The belly closes the underside of a small tracked forestry carrier, between its two side walls. Positions are x rearward from the machine's middle and z up from the ground.

- Side walls: inner faces 496 mm apart, trimmed to the belly's profile.
- Front plate: inner face at x −686, lower edge at z 336. Rear plate: inner face at x 736, lower edge at z 391.
- Two battery ribs, 60 mm wide, stand on it from wall to wall at x −153 and 37, undersides at z 152. Drive plates stand at the same height from x 197 to 597. A 10 mm hole runs fore and aft through each rib on the centreline for water, its lower edge at z 157.
- A tow eye, 8 mm thick and 50 mm high, passes through the rear on the centreline at z 300.
- Nothing below z 140.
- The machine, 6.3 kN laden, may slide over stumps nose first.
- Rain and wash water must get out. A rubber slit valve for a 20 mm hole snaps into the drain; its rim stands 3 mm above the sheet.
- 50 a year.

A stump should lift the machine, not stop it, so the front rises at 49° from a flat floor at z 150. The rear rises at 73°, which keeps the floor long enough for the ribs and drive plates. One 2 mm S235 sheet makes all three faces with two folds, so no seam crosses the underside. It is laser cut, welded to its neighbours and coated with them.

The 20 mm drain hole is at x 600, 60 mm ahead of the rear fold, where water gathers when the nose points uphill. Water from ahead of the ribs reaches it through their holes. On the level, 5 mm stays ahead of each rib and 3 mm behind them, about 2 litres in all; most of that leaves once the nose rises. A machine parked level therefore misses the need for water to get out. Two more 20 mm drains with valves must be added on the centreline, at x −210 and −20, just ahead of the ribs, and each valve's rim needs two notches cut down to the sheet. A slot of 54 × 8.2 mm in the rear slope lets the tow eye through to the structure behind, so the sheet carries little of the towing force.

The ribs take a stump's load where they stand. Elsewhere 2 mm sheet will dent under 6.3 kN on a point; I accept a dent there in exchange for low mass.

CAD program (build123d, mm):

```python
"""Belly."""

from functools import cache
from math import radians, tan
from build123d import *

BOGIE_X = (-267, 255)
OUTRIGGER_Z = 236
TUB_Y = 250
TUB_T = 2
FLOOR_Z = 150
TUB_LINE = [(-686, 340), (-520, FLOOR_Z), (660, FLOOR_Z), (736, 395)]
CROSS_AT = [(BOGIE_X[0], OUTRIGGER_Z), (BOGIE_X[1], 202), (635, 300)]  # x and z of the cross members inside the tub; the last one holds the tow eye
DRAIN_X, DRAIN_D = 600, 20
TOW_R = 25
TOW_T = 8


def frame(origin, z=(0, 0, 1), x=None):
    return Location(Plane(origin, x_dir=x, z_dir=z))


def folded(panels, side, t, r):
    """Bent sheet from the corners of its flat panels. The metal lies to `side` of the first; each other panel starts with the edge that it is bent on."""
    panels = [[Vector(p) for p in panel] for panel in panels]
    first = Face(Wire.make_polygon(panels[0])).normal_at()
    normals, bends = [first if first.dot(Vector(side)) > 0 else -first], []

    def inward(panel, a, along):
        way = sum(panel, Vector()) / len(panel) - a
        return (way - along * way.dot(along)).normalized()

    def on_line(panel, a, along):
        return [(p - a).dot(along) for p in panel if (p - a).cross(along).length < 1e-4]

    def set_back(panel, a, way):
        kept = []
        for p, q in zip(panel, panel[1:] + panel[:1]):
            u, v = (p - a).dot(way), (q - a).dot(way)
            kept += [p] * (u > 0) + ([p + (q - p) * (u / (u - v))] if u * v < 0 else [])
        return kept

    for k, child in enumerate(panels[1:], 1):
        a, along = child[0], (child[1] - child[0]).normalized()
        j = next(j for j in range(k) if len(on_line(panels[j], a, along)) == 2)
        out, into = -inward(panels[j], a, along), inward(child, a, along)
        angle, axis, up = out.get_angle(into), out.cross(into).normalized(), into.dot(normals[j]) > 0
        normals.append(normals[j].rotate(Axis((0, 0, 0), axis), angle))
        back = (r + t * up) * tan(radians(angle / 2))
        bends.append((j, k, a - out * back, a + into * back, out, into, along, axis, angle, r + t if up else -r))
    for j, k, start, end, out, into, *_ in bends:
        panels[j], panels[k] = set_back(panels[j], start, -out), set_back(panels[k], end, into)
    solids = [Solid.extrude(Face(Wire.make_polygon(panel)), n * t) for panel, n in zip(panels, normals)]
    for j, k, start, end, out, into, along, axis, angle, centre in bends:
        spans, n = (on_line(panels[j], start, along), on_line(panels[k], end, along)), normals[j]
        p, q = start + along * max(map(min, spans)), start + along * min(map(max, spans))
        solids.append(Solid.revolve(Face(Wire.make_polygon([p, q, q + n * t, p + n * t])), angle, Axis(start + n * centre, axis)))
    return solids[0].fuse(*solids[1:], tol=1e-5).clean()


def strip(line, y0, y1):
    """Panels for a sheet that follows an (x, z) line and is y0 to y1 wide."""
    return [[(a[0], y0, a[1]), (a[0], y1, a[1]), (b[0], y1, b[1]), (b[0], y0, b[1])] for a, b in zip(line, line[1:])]


def between(a, b, z):
    """x on the line from a to b at height z."""
    return a[0] + (b[0] - a[0]) * (z - a[1]) / (b[1] - a[1])


@cache
def make_belly():
    with BuildPart() as belly:
        add(folded(strip(TUB_LINE, TUB_T - TUB_Y, TUB_Y - TUB_T), (0, 0, 1), TUB_T, TUB_T))
        with Locations((DRAIN_X, 0, FLOOR_Z)):
            Cylinder(DRAIN_D / 2, 4 * TUB_T, mode=Mode.SUBTRACT)
        stern = Vector(TUB_LINE[3][0] - TUB_LINE[2][0], 0, TUB_LINE[3][1] - TUB_LINE[2][1]).normalized()
        with Locations(frame((between(*TUB_LINE[2:], CROSS_AT[2][1]), 0, CROSS_AT[2][1]), stern.cross(Vector(0, 1, 0)), stern)):
            Box(2 * TOW_R / stern.Z + 2, TOW_T + 0.2, 4 * TUB_T, mode=Mode.SUBTRACT)
    return belly.part


result = make_belly()
```
